Water from the pump cools a boat's motor through this jacket.

Requirements:
- Motor: an aluminium can 56 mm across and 100 long, its aft end raised by 5 degrees. It loses about 375 W at full power.
- Supply: about 0.018 l/s of strained river or sea water, at less than 2 bar.
- Water enters from below, near the aft end, and leaves on top, near the fore end, through M5 hose fittings. Their threads are 4.5 mm long and they seal on faces up to 10 mm across.
- No air may stay trapped, and the jacket must drain when the boat stands on its stern.
- No leak onto the motor's ends.
- It must not creep along the can, and must slide off for repair.
- Room: a cradle of 76 mm bore.
- 150 a year.

The water touches the can itself, so the jacket is aluminium too: 6061, turned from tube and anodised. With two different metals in salt water, one would corrode.

The bore of 56.2 mm slides over the can. Between two 14 mm lands it opens to 60 mm, which leaves a gap 2 mm high and 44 mm long. The flow splits both ways round, at 18,000 / (2 × 88) = 100 mm/s, and warms by about 5 K. Each land has a groove for an O-ring of 2 mm cord, squeezed by a fifth.

Outside it is 70 mm. From the ports' faces to the water that leaves 4.5 mm, the fittings' full thread. The ports lie 19 mm either side of the middle, the lower one aft, so the water crosses the whole jacket, and drains at the stern. The crown's aft end lies 3.6 mm above the outlet; whether the flow sweeps all air out of it is to be tested. An M4 set screw outside the seals fixes the jacket to the can.

The part in OpenSCAD (millimetres):

```openscad
// Motor jacket. The origin is its middle; Z points aft along the motor's axis, and Y up.

$fn = 192;

GROOVE_W = 2.6;
GROOVE_DEEP = 1.5;
LEAD_IN = 0.5;
SIDES = [-1, 1];
SLIP = 0.2;
MOTOR_D = 56;
COOLER_D = 70;
COOLER_L = 72;
COOLER_LAND = 14;
COOLER_WATER = 60;
COOLER_SEAT = 34.5;
// from its middle; the set screw lies outside the O-rings
COOLER_PORT = 19;
COOLER_ORING = 25.5;
COOLER_LOCK = -31.5;

bore = (MOTOR_D + SLIP) / 2;
eps = 0.01;

// Half section of the wall: x is the radius, y runs along the axis
module wall() {
    r = COOLER_D / 2;
    end = COOLER_L / 2;
    polygon([
        [bore + LEAD_IN, -end],
        [r - LEAD_IN, -end],
        [r, -end + LEAD_IN],
        [r, end - LEAD_IN],
        [r - LEAD_IN, end],
        [bore + LEAD_IN, end],
        [bore, end - LEAD_IN],
        [bore, -end + LEAD_IN]
    ]);
}

// Recess in the bore, out to radius r and centred on z
module recess(r, width, z = 0) {
    translate([bore - 1, z - width / 2])
        square([r - bore + 1, width]);
}

module port() {
    cylinder(r = 5, h = 2);
    translate([0, 0, -8])
        cylinder(r = 2.5, h = 8 + eps);
}

module jacket() {
    difference() {
        rotate_extrude()
            difference() {
                wall();
                recess(COOLER_WATER / 2, COOLER_L - 2 * COOLER_LAND);
                for (side = SIDES)
                    recess(bore + GROOVE_DEEP, GROOVE_W, side * COOLER_ORING);
            }

        for (side = SIDES)
            translate([0, side * COOLER_SEAT, -side * COOLER_PORT])
                rotate([-side * 90, 0, 0])
                    port();

        translate([0, COOLER_D / 2, COOLER_LOCK])
            rotate([-90, 0, 0])
                translate([0, 0, -10])
                    cylinder(r = 2, h = 10 + eps);
    }
}

jacket();
```
